Sockets for the guitar and amplifier leads: one type for both, two per pedal, 6,000 a year. Datum: the socket's seating face on its axis, z outward.

Outside that face come a 0.6 mm toothed washer, the housing's 2 mm metal wall with a 9.8 mm hole, a 0.5 mm washer and a 2.4 mm nut. The housing is earthed through this socket.

The plug is 6.35 mm across and 31 mm long from its shoulder, with a groove about 6 mm behind its tip. The socket must hold it by that groove and connect tip and sleeve, each to its own wire.

Room inside: 9.5 mm round the axis for the first 15 mm, then 7 mm round it to z -26. Dry indoor use, with plugs pulled and pushed daily.

An open-frame mono jack does this with few parts, and it is bought. Its metal bushing touches the plug's sleeve and, through the toothed washer, earths the housing.

The bushing has the usual 3/8-32 thread and is 6.5 mm long. Washers, wall and nut use 5.5 mm, so 1 mm is spare. The bore is 6.4 mm with a slightly wider mouth to guide the plug in.

With its shoulder at the mouth, the plug's tip reaches 24.5 mm behind the seating face, and its groove lies at about 18.5 mm. The leaf spring bends inward there, closer to the axis than the plug's 3.2 mm radius, so it drops into the groove, holds the plug and makes the tip contact.

The body behind the wall is 17 mm across and 4.5 mm deep. Two lugs, 4 mm long, take the wires.

The model, in OpenSCAD:

```openscad
// Jack.

$fn = 96;

JACK_THREAD = [9.525, 0.794, 6.5];  // diameter, pitch, length
LUG_L = 4;
JACK_BACK = 4.5;
JACK_LUGS = [[5, 5], [5, -5]];  // sleeve, tip

eps = 0.01;

module thread(chamfer = 0.4) {
    r = JACK_THREAD[0] / 2;
    l = JACK_THREAD[2];
    rotate_extrude()
        polygon([[0, -eps], [r, -eps], [r, l - chamfer], [r - chamfer, l], [0, l]]);
}

// flange, wafers and lugs
module flange() {
    translate([0, 0, -JACK_BACK])
        cylinder(h = JACK_BACK, r = 6.5);
}

module wafers() {
    translate([0, 0, -JACK_BACK])
        cylinder(h = JACK_BACK - 1, r = 8.5);
}

module lugs() {
    for (p = JACK_LUGS)
        translate([p[0], p[1], -JACK_BACK - LUG_L])
            translate([-0.5 / 2, -2.5 / 2, 0])
                cube([0.5, 2.5, LUG_L + eps]);
}

// for a 6.35 mm plug
module plug_hole(r = 3.2, csk_r = 3.5) {
    translate([0, 0, -JACK_BACK - eps])
        cylinder(h = JACK_THREAD[2] + JACK_BACK + 2 * eps, r = r);
    // 90 degree countersink
    translate([0, 0, JACK_THREAD[2] - csk_r])
        cylinder(h = csk_r + eps, r1 = 0, r2 = csk_r + eps);
}

// tip spring
module spring() {
    path = [[-7, 1 - JACK_BACK], [-6, -14.5], [-2.8, -18.5], [-4.8, -21.5]];
    rotate([90, 0, 0])
        linear_extrude(height = 2 * 2.2, center = true)
            for (i = [0 : len(path) - 2])
                hull() {
                    translate(path[i]) circle(r = 0.25);
                    translate(path[i + 1]) circle(r = 0.25);
                }
}

union() {
    difference() {
        union() {
            thread();
            flange();
            wafers();
            lugs();
        }
        plug_hole();
    }
    spring();
}
```
